Two inductive switches report a clamp's end positions by sensing this flag, which rides up and down on the clevis in a greased housing. It mounts on the clevis's flat rear face with two M3 screws, one above the other 6.5 mm apart and 2.5 mm left of the rod axis; taking that face and the screws' midpoint as datum, both switches look to the right from a plane 2.25 mm right of the rod axis, sense steel up to 2 mm away, and have 7 mm eyes centred 21.5 mm behind the face. The upper switch must trip on an edge level with the midpoint and the lower one on an edge 7 mm below it; there is no load but the flag's own weight, and 2,000 are needed a year.

An L of 1.5 mm DC01 does this: a foot on the clevis, and a vane reaching back past the eyes. Mild steel is what inductive switches sense best, and with no load the sheet can be thin. It is laser cut and bent once; the two 3.4 mm holes are drilled after bending, so an error in the bend's place doesn't shift the vane. An angle 1° out still moves the vane's end 0.4 mm, which leaves it clear of the switches and within their range.

The vane stands 3.25 mm right of the rod axis, 1 mm from the switches and half their range. It ends 25 mm behind the face, which just covers the whole eye.

The foot is 14 mm high, to take both screws. From 8 mm back, only the lower half continues. That puts the vane's upper edge level with the screws' midpoint and its lower edge 7 mm below, the two edges that the switches need.

The model, in CadQuery:

```python
"""Flag."""

import cadquery as cq

ROOM_X = 10
RAIL_X = -4.25
SWITCH_T = 6.5
SWITCH_GAP = 1
FLAG_T = 1.5
FLAG_W = 14
FLAG_REACH = 25
FLAG_FOOT = -7
FLAG_SCREW_X = -2.5
FLAG_PITCH = 6.5
VANE_FROM = 8  # from here on only the flag's lower half reaches out to the switches
FLAG_X = RAIL_X + SWITCH_T + SWITCH_GAP

outer = FLAG_X + FLAG_T
flag = (
    cq.Workplane("XY")
    .moveTo(FLAG_FOOT, 0)
    .lineTo(outer - 2 * FLAG_T, 0)
    .tangentArcPoint((outer, -2 * FLAG_T), relative=False)
    .lineTo(outer, -FLAG_REACH)
    .lineTo(FLAG_X, -FLAG_REACH)
    .lineTo(FLAG_X, -2 * FLAG_T)
    .tangentArcPoint((FLAG_X - FLAG_T, -FLAG_T), relative=False)
    .lineTo(FLAG_FOOT, -FLAG_T)
    .close()
    .extrude(FLAG_W / 2, both=True)
)

above_vane = (
    cq.Workplane("YZ")
    .moveTo(-VANE_FROM, FLAG_W)
    .lineTo(-VANE_FROM, 1)
    .tangentArcPoint((-VANE_FROM - 1, 0), relative=False)
    .lineTo(-2 * FLAG_REACH, 0)
    .lineTo(-2 * FLAG_REACH, FLAG_W)
    .close()
    .extrude(ROOM_X)
)

screw_holes = (
    cq.Workplane("XZ")
    .pushPoints([(FLAG_SCREW_X, k * FLAG_PITCH / 2) for k in (-1, 1)])
    .circle(3.4 / 2)
    .extrude(FLAG_T)
)

result = flag.cut(above_vane).cut(screw_holes)
```
